Ropes, rails and hands must meet this part before they meet the transducer that it surrounds. The transducer sends sound upward and outward, so its face has to stay uncovered.

Six posts carry it, 8 in diameter, on a 138 circle, tapped M4 and 12 deep. Their tops are the datum. The transducer's head is 104 in diameter and passes up through the middle; its highest point, a screw head, is 9 above the datum. The part has to stand at least 5 higher than that. No screw may stick out on top.

Worst load: 300 N from the side, midway between two posts. It works in sea water and gets knocked on deck. Twenty a year.

A ring of acetal suits this: it stands the sea, and is softer than whatever it is knocked against. It is cut from plate in one set-up.

The height follows from the screw head: 9 + 5 = 14 at least, so I use 15. The bore of 118 leaves 7 round the head. An outside of 158 puts the posts' circle in the middle of a band 20 wide.

Between posts the span is 69. 300 N in its middle gives 300 × 69 / 4 = 5.2 N m, and the section, 15 high and 20 wide, carries that with about 5 MPa.

The M4 heads sit in counterbores 7 deep, 3 below the top. That leaves 8 of plastic under each head. The upper outer edge is rounded to 3, so that a rope slides off.

The model, in CadQuery:

```python
"""Guard ring."""

import math
import cadquery as cq

GUARD_OD, GUARD_ID, GUARD_T, GUARD_EDGE, GUARD_SINK = 158, 118, 15, 3, 7
GUARD_POST_R = 69
GUARD_POSTS = 6
CLEARANCE = {1.6: 1.8, 2.5: 2.9, 3: 3.4, 4: 4.5, 5: 5.5, 6: 6.6, 8: 9, 10: 11, 12: 13}
COUNTERBORE = {3: 6.5, 4: 8, 6: 11}


def polar(r, angle):
    return r * math.cos(math.radians(angle)), r * math.sin(math.radians(angle))


def circle_of(r, count, first=0):
    return [polar(r, first + 360 * k / count) for k in range(count)]


GUARD_HOLES = circle_of(GUARD_POST_R, GUARD_POSTS, 30)

result = (
    cq.Workplane("XY")
    .circle(GUARD_OD / 2)
    .extrude(GUARD_T)
    .faces(">Z")
    .edges()
    .fillet(GUARD_EDGE)
    .faces(">Z")
    .workplane(origin=(0, 0, GUARD_T))
    .hole(GUARD_ID)
    .pushPoints(GUARD_HOLES)
    .cboreHole(CLEARANCE[4], COUNTERBORE[4], GUARD_SINK)
)
```
